Between each handle of an antique-style tap and the tap's body there is a bare valve cartridge. This part hides it. Heights are in millimetres from the body's valve face, along the valve axis.
- Body: a flat, roughly round face, about 28 across.
- Cartridge: a flange threaded M24 x 1 from 0 to 5, then a 17 mm hexagon up to 13 and a clip 11 across up to 14.
- Handle: a round neck, 15.5 across, starts at 21 and turns through 90°. Its arms sweep from about 32 upward.
- It must come off by hand so a plumber can reach the hexagon.
- Loads: handling only. Environment: splashes, no standing water.
- 24,000 a year.

Nothing loads this cover and only splashes reach it, so it is a plated zinc die casting. Four slides form the scrolls and flowers; the bore and thread are cut afterwards. Splashes can run in through the gap round the handle's neck, so the plating goes on after cutting and covers the inside too; the thread is cut with room for it.

It screws onto the cartridge's own M24 x 1 flange until its foot meets the body, so it needs no extra fastener. The foot is 31 across and hides the edge of the 28 face. The cone rises to 23, overlapping the handle's neck by 2 so that no gap shows, with at least 0.5 of clearance all round for turning.

Inside, the bore narrows with the outside, which keeps the wall near 2 over most of the height. At the top of the hexagon it still clears the corners by 0.5.

The model, in FreeCAD:

```python
"""Shroud."""

import math
import FreeCAD as App
import Part
from FreeCAD import Vector

SHROUD_THREAD = 24
SHROUD = [(15.5, 0), (15.5, 1.6), (14.6, 2.8, -1.5), (10.8, 22), (9.8, 23, -1)]
SHROUD_THREAD_DEEP, SHROUD_BORE_DEEP = 6.5, 8.2
SCROLL_R, SCROLL_Z, SHROUD_SLOPE, SCROLL_ANGLE = 13, 11, 11, 23

ORIGIN, AXIS = Vector(0, 0, 0), Vector(0, 0, 1)


def section(points):
    """The closed profile through points, in the XZ plane."""
    ends = [Vector(p[0], 0, p[1]) for p in points]
    edges = []
    for start, end, p in zip(ends, ends[1:] + ends[:1], points[1:] + points[:1]):
        if len(p) > 2:
            chord = end - start
            sag = abs(p[2]) - math.sqrt(p[2] ** 2 - (chord.Length / 2) ** 2)
            side = Vector(-chord.z, 0, chord.x).normalize()
            middle = (start + end) * 0.5 + side * math.copysign(sag, p[2])
            edges.append(Part.Arc(start, middle, end).toShape())
        else:
            edges.append(Part.LineSegment(start, end).toShape())
    return Part.Face(Part.Wire(edges))


def on_side(radius, z, slope, angle=0):
    """A place on a round wall that leans in by slope: z points out of it, y up it."""
    lean = math.radians(slope)
    axes = App.Rotation(Vector(0, 1, 0), Vector(-math.sin(lean), 0, math.cos(lean)),
                        Vector(math.cos(lean), 0, math.sin(lean)), "ZXY")
    wall = App.Placement(Vector(radius, 0, z), axes)
    return App.Placement(ORIGIN, App.Rotation(AXIS, angle)) * wall


def placed(shape, placement):
    """A copy of shape, moved by placement."""
    copy = shape.copy()
    copy.Placement = placement * shape.Placement
    return copy


def scroll(radius, wire):
    """A C-scroll with a bead at each end, open toward -x."""
    circle = Part.makeCircle(wire, Vector(radius, 0, 0), Vector(0, -1, 0))
    curl = Part.Face(Part.Wire([circle])).revolve(ORIGIN, AXIS, 270).rotated(ORIGIN, AXIS, -135)
    bead = Part.makeSphere(1.25 * wire).translated(Vector(radius, 0, 0))
    beads = [bead.rotated(ORIGIN, AXIS, angle) for angle in (-135, 135)]
    return curl.multiFuse(beads).removeSplitter()


def flower(petal):
    """Four petals round a bud."""
    bud = Part.makeCone(0.65 * petal, 0.1 * petal, 0.5 * petal)
    leaf = Part.makeCone(petal, 0.3 * petal, 0.6 * petal).translated(Vector(1.7 * petal, 0, 0))
    petals = [leaf.rotated(ORIGIN, AXIS, angle) for angle in (45, 135, 225, 315)]
    return Part.makeCompound([bud, *petals])


SHROUD_BORE = ((SHROUD_THREAD / 2 - 0.5, SHROUD_BORE_DEEP), (SHROUD_THREAD / 2 - 0.5, SHROUD_THREAD_DEEP),
               (SHROUD_THREAD / 2, SHROUD_THREAD_DEEP), (SHROUD_THREAD / 2, 0))


def make_shroud(bore=SHROUD_BORE):
    band = [placed(ornament, on_side(SCROLL_R, SCROLL_Z, SHROUD_SLOPE, angle)
                   * App.Placement(Vector(0, rise, -sunk), App.Rotation(AXIS, turn)))
            for angle, rise, sunk, turn, ornament in ((0, 0, 0.45, 0, flower(1.6)), (45, 0, 0.4, 0, flower(1.3)),
                                                      (SCROLL_ANGLE, 1.6, 0.6, 20, scroll(2.1, 1.1)),
                                                      (-SCROLL_ANGLE, -0.6, 0.6, 200, scroll(2.1, 1.1)))]
    ornaments = [solid.rotated(ORIGIN, AXIS, quarter)
                 for quarter in (0, 90, 180, 270) for shape in band for solid in shape.Solids]
    top = SHROUD[-1][1]
    profile = section([*SHROUD, (8.3, top), (8.4, top - 2), (9.2, top - 2), (11, SHROUD_BORE_DEEP), *bore])
    shroud = profile.revolve(ORIGIN, AXIS, 360)
    return ornaments[0].multiFuse([*ornaments[1:], shroud], 1e-7).removeSplitter()


result = make_shroud()
Part.show(result)
```
